A backhoe's swing cylinder rocks on two upright trunnions, one above and one below. Design the part that holds the lower trunnion's bush on the frame's bottom shelf.

- The trunnion is 24.75 mm in diameter. Its tip is 5.3 mm above the shelf, and its 36 mm wide shoulder 32.3 mm above.
- The bush is a wrapped bronze one, 25 x 28 x 25 mm, for an H7 seat. It must be replaceable.
- The shelf is 12.7 mm steel with a 30 mm hole on the trunnion's axis.
- The cylinder's 39.8 kN is shared by its two trunnions, in any level direction.
- The bush must be in line with the upper one after the frame is welded.
- Mud and rain. 800 a year, two to a machine.

A plain ring welded to the shelf does this: S355, 44.45 mm outside and 32 mm long, which stops 0.3 mm short of the trunnion's shoulder.

Welding would spoil a finished seat. The ring is turned with its bore 0.8 mm under size, then bored to 28 H7 through the shelf's 30 mm hole once the frame is welded. The 25 mm bush sits midway, 3.5 mm from each end, and the trunnion engages 23 mm of it.

The wall is 8.2 mm. Each trunnion brings 19.9 kN about 17 mm above the shelf, so 338 Nm on a section modulus of 7,260 mm³ gives 47 MPa at the foot. The 1 mm chamfers lead the bush in and break the edges.

As drawn, nothing brings grease to the bush, and dry bronze wears fast in mud and rain. The ring can stay plain, but before it is made the cylinder's designer must add an M8x1 grease nipple in the lower trunnion's tip, with a 4 mm way up to a 4 mm outlet 12 mm from the tip, square to the cylinder's axis. The outlet then opens 17.3 mm above the shelf, near the middle of the bush and clear of its loaded side. The nipple hangs about 10 mm below the tip, so it ends inside the shelf's 30 mm hole, where a grease gun reaches it from below. Without this change to the trunnion the bush would run dry.

The model, in OpenSCAD:

```openscad
// Bush housing.

$fn = 96;

BOSS_D = 44.45;
BUSH_D = 28;
BOSS_L = 32;
BOSS_EDGE = 1;

module ring(d, bore, length, edge) {
    rotate_extrude()
        polygon([
            [bore / 2 + edge, 0],
            [d / 2 - edge, 0],
            [d / 2, edge],
            [d / 2, length - edge],
            [d / 2 - edge, length],
            [bore / 2 + edge, length],
            [bore / 2, length - edge],
            [bore / 2, edge]
        ]);
}

ring(BOSS_D, BUSH_D, BOSS_L, BOSS_EDGE);
```
